- Carries the controls of a spin coater and closes its cabinet in front.
- In mm: x from the middle, heights from the cabinet's underside. The face is upright to height 42, then leans back 45° for 203.
- Touchscreen: case 200 x 155 under a bezel of 216 x 171, centred 100.5 up the slope.
- Power button: 16 thread, x -144.5, 103.5 up the slope. It switches the mains; a toothed washer of 21 behind the panel earths its metal body.
- USB socket: height 20, nose 14.4 x 7.2, M3 screws at x ±15.
- Side walls: inner faces at x ±168.8. The left one is fixed to this panel; the right one slides off sideways and has two 4 pins with 5.5 collars, 80 and 180 up the slope, 9.5 beneath it.
- Floor pan: rims 17 high behind the upright, x ±28 to ±160.
- Bowl block: seals at height 183 on a foam strip 332 x 3, centred 150.5 behind the upright.
- A hand leans with 150 N beside the screen.
- 200 yearly; tumbler limit 300.

Upright, slope and top flange are a single folded sheet of 1.21 mm mild steel, so no joint runs across the front. It is 338 mm wide, too long for the tumbler. Its edges are brushed by hand before folding, and it is powder coated with the welded cabinet. The back is masked to 22 mm across round the button's hole, so that the toothed washer sits on bare steel and earths the switch. The model does not show this mask yet.

The screen's opening is 201 x 156 mm. That gives the case 0.5 mm all round, and the bezel still covers the edge by 7.5 mm.

Flanges 16 mm deep run down both sides. They stiffen the strips beside the screen and give the left wall a face to weld to. The right wall must come off, so that flange has two 6.3 mm holes instead. They slip over the pins' collars with 0.4 mm all round, and under a lean the flange comes to rest on the pins. How far the strip gives under 150 N is to be tested.

At the top a flange turns level under the bowl block. Narrow wings carry it on to 332 mm, so the foam strip is supported over its whole length. The bend reliefs and the slits round the wings, up to 3.8 mm wide, lie in front of the strip; left open, they would let a solvent spill run into the cabinet with its mains parts. After coating they are therefore filled with epoxy 5 mm deep, poured on tape and struck flush with the flange. This is done before the right wall goes on, so that the epoxy does not bond to it and the wall still slides off.

CAD program (FreeCAD, mm):

```python
"""Front panel."""

import FreeCAD as App
import Part
from FreeCAD import Vector
from math import cos, radians, sin, tan

CLEAR = {3: 3.4, 4: 4.5, 5: 5.5, 6: 6.6, 8: 9}
WIDTH = 340
DEPTH = 500
CABINET_H = 183
REAR = 178
FRONT = REAR - DEPTH
SHEET = 1.21
BEND_R = 1.5
RELIEF = 2
LAP = 16
DECK_FLANGE = 20
INNER = WIDTH / 2 - SHEET
NOSE_H, SLOPE_ANGLE, SLOPE_L = 42, 45, 203
DECK_HALF = WIDTH / 2 - DECK_FLANGE - RELIEF
WING_SPAN = (-175.5, -168.5)  # the slits round the wings and the bend reliefs are filled with epoxy after coating
PANEL_PIN_HOLE = 6.3
PANEL_PINS_UP, PANEL_PIN_DEPTH = (80, 180), 9.5  # up the slope and under it
SCREEN_AT = (0, 100.5)
SCREEN_CASE = (200, 155)
BUTTON_AT = (-144.5, 103.5)
BUTTON_HOLE = 16
USB_AT, USB_SCREWS = (0, 20), [(-15, 0), (15, 0)]
# On each face x runs across the panel, y up the face and z out of it
NOSE_FACE = App.Placement(Vector(0, 0, 0), App.Rotation(Vector(1, 0, 0), 90))
SLOPE_FACE = App.Placement(Vector(0, 0, NOSE_H), App.Rotation(Vector(1, 0, 0), SLOPE_ANGLE))


def placed(shape, face):
    return shape.transformed(face.toMatrix())


def line(a, b):
    return Part.LineSegment(a, b).toShape()


def arc(a, b, c):
    return Part.Arc(a, b, c).toShape()


def rounded_opening(at, width, height, radius):
    """A cutter through the sheet, with rounded corners."""
    box = Part.makeBox(width, height, SHEET, Vector(at[0] - width / 2, at[1] - height / 2, -SHEET))
    return box.makeFillet(radius, [e for e in box.Edges if e.BoundBox.ZLength > SHEET / 2])


def round_opening(at, d):
    """A round cutter through the sheet."""
    return Part.makeCylinder(d / 2, SHEET, Vector(at[0], at[1], -SHEET))


def setback(angle=90):
    return (BEND_R + SHEET) * tan(radians(angle / 2))


def flange(face, start, end, leg, angle=90):
    """A bend and its leg, folded away from the sheet's outer face; the sheet lies left of start to end."""
    a, b = Vector(*start), Vector(*end)
    up, outer = Vector(0, 0, 1), BEND_R + SHEET
    out = (b - a).normalize().cross(up)
    centre = a - up * outer

    def point(r, turn, run=0):
        t = radians(turn)
        return centre + out * (r * sin(t) + run * cos(t)) + up * (r * cos(t) - run * sin(t))

    run = leg - setback(angle)
    profile = Part.Wire([
        arc(point(outer, 0), point(outer, angle / 2), point(outer, angle)),
        line(point(outer, angle), point(outer, angle, run)),
        line(point(outer, angle, run), point(BEND_R, angle, run)),
        line(point(BEND_R, angle, run), point(BEND_R, angle)),
        arc(point(BEND_R, angle), point(BEND_R, angle / 2), point(BEND_R, 0)),
        line(point(BEND_R, 0), point(outer, 0)),
    ])
    return placed(Part.Face(profile).extrude(b - a), face)


half, knee = INNER - setback(), setback(90 - SLOPE_ANGLE)
deck_bend = (CABINET_H - NOSE_H) / sin(radians(SLOPE_ANGLE)) - setback(SLOPE_ANGLE)
gap, spread = knee + 0.2, LAP * tan(radians(45 - SLOPE_ANGLE / 2)) + 0.5

# Slope, notched for the deck flange with a round relief at each end of its bend
notch = DECK_HALF + RELIEF
right = [Vector(half, knee), Vector(half, SLOPE_L), Vector(notch, SLOPE_L), Vector(notch, deck_bend)]
left = [Vector(-p.x, p.y) for p in reversed(right)]
relief_mid = Vector(DECK_HALF + RELIEF / 2, deck_bend - RELIEF / 2)
edges = [line(a, b) for a, b in zip(right, right[1:])]
edges.append(arc(right[-1], relief_mid, Vector(DECK_HALF, deck_bend)))
edges.append(line(Vector(DECK_HALF, deck_bend), Vector(-DECK_HALF, deck_bend)))
edges.append(arc(Vector(-DECK_HALF, deck_bend), Vector(-relief_mid.x, relief_mid.y), left[0]))
edges += [line(a, b) for a, b in zip(left, left[1:])]
edges.append(line(left[-1], right[0]))
slope = Part.Face(Part.Wire(edges)).extrude(Vector(0, 0, -SHEET))
slope = slope.cut(rounded_opening(SCREEN_AT, SCREEN_CASE[0] + 1, SCREEN_CASE[1] + 1, 1))
slope = slope.cut(round_opening(BUTTON_AT, BUTTON_HOLE + 0.2))

parts = [
    flange(SLOPE_FACE, (-half, knee), (half, knee), NOSE_H, 90 - SLOPE_ANGLE),
    flange(SLOPE_FACE, (DECK_HALF, deck_bend), (-DECK_HALF, deck_bend), DECK_FLANGE, SLOPE_ANGLE),
    Part.makeBox(2 * half, WING_SPAN[1] - WING_SPAN[0], SHEET, Vector(-half, WING_SPAN[0] - FRONT, CABINET_H - SHEET)),
]
# Side flanges, mitred where they meet at the knee
for face, (low, high), (tip_low, tip_high) in (
    (SLOPE_FACE, (gap, SLOPE_L), (spread, SLOPE_L)),
    (NOSE_FACE, (0, NOSE_H - gap), (0, NOSE_H - spread)),
):
    top = -setback() - 0.3
    parts.append(flange(face, (half, low), (half, high), setback() + 0.3))
    parts.append(flange(face, (-half, high), (-half, low), setback() + 0.3))
    for x in (-INNER, INNER - SHEET):
        corners = [Vector(x, low, top), Vector(x, high, top), Vector(x, tip_high, -LAP), Vector(x, tip_low, -LAP)]
        leg = Part.Face(Part.makePolygon(corners + corners[:1])).extrude(Vector(SHEET, 0, 0))
        parts.append(placed(leg, face))
panel = placed(slope, SLOPE_FACE).multiFuse(parts).removeSplitter()

openings = [placed(rounded_opening(USB_AT, 15, 8, 1), NOSE_FACE)]
for x, y in USB_SCREWS:
    openings.append(placed(round_opening((USB_AT[0] + x, USB_AT[1] + y), CLEAR[3]), NOSE_FACE))
for up in PANEL_PINS_UP:
    pin = Part.makeCylinder(PANEL_PIN_HOLE / 2, SHEET, Vector(INNER - SHEET, up, -PANEL_PIN_DEPTH), Vector(1, 0, 0))
    openings.append(placed(pin, SLOPE_FACE))
for opening in openings:
    panel = panel.cut(opening)

result = panel
Part.show(result)
```
